Inside a plant monitor's base, two upright plates run across the box and hold up the deck on which plant and water stand. Design one plate, usable at either side. Datum: middle of its foot line on the floor, x along the plate, z up.

- Base walls: inner faces at x = ±66 mm, to be fixed to the plate's ends.
- Floor, 2 mm thick: slots 8.2 x 2.2 at x = ±52.
- Deck, 2 mm thick, underside at z = 113, edges at x = ±65: slots 8.2 x 2.2 at x = ±36.
- Two cross plates, 2 mm thick, drop in from above at x = ±58. They are slotted from below up to z = 56.5.
- Keep free for boards and jumpers: x = ±45, up to z = 80.
- Five 1.4 mm wires cross just under the deck between x = 3 and 16, no lower than z = 106.
- Load: 50 N on one end at x = ±64, when a hand leans on the middle of one wall above.
- Two a year.

The plate must reach over the boards, so it becomes an arch: two legs 18 mm wide under a beam 25 mm deep, with an opening 96 mm wide and 88 mm high. Laser-cut 2 mm card gives outline, tabs and slots in one flat piece.

The 50 N comes down over a leg, not on the span. Slots from the top, 56.5 mm deep and 2.2 mm wide, take the cross plates; their flared mouths help these in. Outside each slot's mouth a strip 6.1 mm wide is left. The deck ends 1 mm short of the plate's end and rests on only 5.1 mm of it, which then carries 50 / 5.1 = 9.8 N per mm. That needs a crush test.

Tabs 8 mm wide and 2 mm long fix floor and deck without standing proud, and their tips are chamfered. A way 44 mm wide and 10 mm deep in the top edge clears the wires. Being central, it suits either side.

CAD program (build123d, mm):

```python
"""Deck bearer, drawn lying flat: y here is the brief's z. Its tabs go into the floor and the deck; the cross plates (rails) drop into its slots."""

from build123d import *

WALL = 2
SLOT_PLAY, LEAD_IN = 0.2, 0.8  # of tabs and halving slots
BASE_X = 136
BASE_WALL_H = 110
SEAM = 3  # between rim and deck: the wires' way out
FRAME_X = BASE_X - 2 * WALL
FRAME_H = BASE_WALL_H + SEAM
FRAME_INSET, LEG_W, BEAM_H, ARCH_R = 8, 18, 25, 12
RAIL_X = FRAME_X / 2 - FRAME_INSET
BEARER_WIRE_WAY = 44
WIRE_WAY_H = 10
TAB_W, DECK_TAB_X = 8, 36
FLOOR_TAB_X = FRAME_X / 2 - LEG_W + TAB_W / 2
FROM_EDGE = (Align.CENTER, Align.MIN)


def halving_slot(thickness, depth):
    """From its flared mouth at the origin toward +y."""
    half = (thickness + SLOT_PLAY) / 2
    with BuildSketch() as slot:
        Polygon((0, 0), (half + LEAD_IN, 0), (half, LEAD_IN), (half, depth), (0, depth), align=None)
        mirror(about=Plane.YZ)
    return slot.sketch


def arch(length, wire_way):
    """A beam on two legs, which stands over the boards."""
    with BuildSketch() as outline:
        Rectangle(length, FRAME_H, align=FROM_EDGE)
        RectangleRounded(length - 2 * LEG_W, 2 * (FRAME_H - BEAM_H), ARCH_R, mode=Mode.SUBTRACT)
        with Locations((0, FRAME_H)):
            RectangleRounded(wire_way, 2 * WIRE_WAY_H, WALL, mode=Mode.SUBTRACT)
    return outline.sketch


with BuildPart() as bearer:
    with BuildSketch() as outline:
        add(arch(FRAME_X, BEARER_WIRE_WAY))
        for x, y in ((FLOOR_TAB_X, 0), (DECK_TAB_X, FRAME_H)):
            with Locations((-x, y), (x, y)):
                Rectangle(TAB_W, 2 * WALL)
        tips = outline.vertices().group_by(Axis.Y)
        chamfer(tips[0] + tips[-1], LEAD_IN)
        with Locations((-RAIL_X, FRAME_H), (RAIL_X, FRAME_H)):
            add(halving_slot(WALL, FRAME_H / 2), rotation=180, mode=Mode.SUBTRACT)
    extrude(amount=WALL)

result = bearer.part
```
